- Joins a robot's pedestal, shoulder motor and shoulder reducer. Datum: shoulder axis, z = 0 on the pedestal's top.
- Pedestal: bore 80 mm, outside 102 mm, eight M4 threads on Ø88.
- Motor below, flange face at z = -3: spigot Ø50, 3 mm high, four M4 on Ø70, with a 50 × 1.5 mm O-ring round the spigot.
- Reducer above, fixed ring seated at z = 18: Ø70 outside, sixteen M3 threads on Ø62, 7.5 mm deep, and a 54 × 1 mm O-ring in a groove of its underside.
- The motor's shaft drives the reducer's inner part directly, so spigot and ring must be true to 0.02 mm.
- The turning arm's underside is at z = 9, with a Ø91.5 opening round the reducer.
- Loads: 56 N m torque, 40 N m tilting.
- Grease must stay in the reducer. Indoors, 600 a year.

Everything here is concentric, so I turn the disc from a 6061 slug and then drill it from both sides. A Ø79.96 pilot, 3 mm deep, centres it in the pedestal. The Ø50 motor seat and the Ø70 ring seat are both H7 and true to 0.02 mm. The ring sits in a lip 3 mm deep on a Ø76 boss, which passes through the arm's opening.

The rim is 99 mm across and 7 mm thick, 2 mm below the moving arm. Its eight M4 heads are sunk to z = 2.5, so they end 0.5 mm under the surface. At 56 N m each of these screws carries 56 / (8 × 0.044) = 159 N sideways, which clamping friction takes.

The sixteen M3 screws enter from below. Their counterbores stop 10 mm under the ring, so an M3 × 16 reaches 6 mm into its thread. They go in before the motor covers them. A Ø54 step, 1.15 mm deep, squeezes the motor's O-ring. The ring's own O-ring seals on the flat face at z = 18, between the Ø50 bore and the screw holes, so that face must be free of scratches.

The model, in CadQuery:

```python
"""Shoulder disc. Carries the reducer above and the motor below; z = 0 lies on the pedestal."""

import math
import cadquery as cq

PITCH = {3: 0.5, 4: 0.7, 5: 0.8, 6: 1.0, 8: 1.25}
CLEAR = {3: 3.4, 4: 4.5, 5: 5.5, 8: 9}
COUNTERBORE = {3: 6, 4: 7.5}
LEAD_IN = 0.4
PILOT_PLAY = 0.04
BASE_TOP = 125
BASE_MOUTH = 80
DISC_D, DISC_TOP, DISC_BOSS_D, DISC_PILOT = 99, 132, 76, 3
DISC_SCREWS, DISC_SCREW_SEAT = (8, 88, 22.5), 127.5  # count, circle, first angle
MOTOR_THREAD = 11
REGISTER = 3  # depth of the lips that centre the reducers
ARM_TOP = 182
ARM_FLANGE = 8
ARM_SEAT = 2.5
SIZE_20 = dict(flange=90, spline=70, length=33.5, wave=49, outer=(12, 84, 0), inner=(16, 62, 11.25), seals=((54, 1), (72, 1.5)))
J1_SEAT = ARM_TOP - ARM_FLANGE + ARM_SEAT
J1_SPLINE = J1_SEAT - SIZE_20["length"]
SPLINE_GRIP = 10  # clamped by the screws of a circular spline
FRAME_60 = dict(square=60, spigot=(50, 3), screws=(4, 70, 45), screw=4, shaft=(14, 30), flange=6.5, rotor=30, encoder=(54, 18))
SPIGOT_SEAL_STEP = (54, 1.15)


def circle_of(pattern):
    """Places of a ring of holes: (count, diameter of the ring, first angle)."""
    count, diameter, first = pattern
    angles = [math.radians(first + 360 * k / count) for k in range(count)]
    return [(diameter / 2 * math.cos(a), diameter / 2 * math.sin(a)) for a in angles]


def pilot_depth(size, depth):
    """How deep a blind thread is drilled."""
    return depth + 2.5 * PITCH[size]


rim, boss, pilot, c = DISC_D / 2, DISC_BOSS_D / 2, (BASE_MOUTH - PILOT_PLAY) / 2, LEAD_IN
bore, register = FRAME_60["spigot"][0] / 2, SIZE_20["spline"] / 2
shelf, face = DISC_TOP - BASE_TOP, J1_SPLINE - BASE_TOP
seal, step = SPIGOT_SEAL_STEP[0] / 2, SPIGOT_SEAL_STEP[1] - DISC_PILOT

top = cq.Workplane("XY", origin=(0, 0, shelf))
underside = cq.Workplane("YX", origin=(0, 0, -DISC_PILOT))

shoulder_disc = (
    cq.Workplane("XZ")
    .polyline([
        (seal, step), (seal, -DISC_PILOT), (pilot - c, -DISC_PILOT), (pilot, c - DISC_PILOT), (pilot, 0), (rim - c, 0), (rim, c),
        (rim, shelf - c), (rim - c, shelf), (boss, shelf),
        (boss, face + REGISTER), (register + c, face + REGISTER), (register, face + REGISTER - c), (register, face), (bore, face),
        (bore, step + c), (bore + c, step),
    ])
    .close()
    .revolve(360, (0, 0, 0), (0, 1, 0))
    .copyWorkplane(top)
    .pushPoints(circle_of(DISC_SCREWS))
    .cboreHole(CLEAR[4], COUNTERBORE[4], DISC_TOP - DISC_SCREW_SEAT)
    .copyWorkplane(underside)
    .pushPoints(circle_of(SIZE_20["inner"]))
    .cboreHole(CLEAR[3], COUNTERBORE[3], DISC_PILOT + face - SPLINE_GRIP)
    .copyWorkplane(underside)
    .pushPoints(circle_of(FRAME_60["screws"]))
    .cboreHole(4 - PITCH[4], 4, MOTOR_THREAD, pilot_depth(4, MOTOR_THREAD))
)

result = shoulder_disc
```
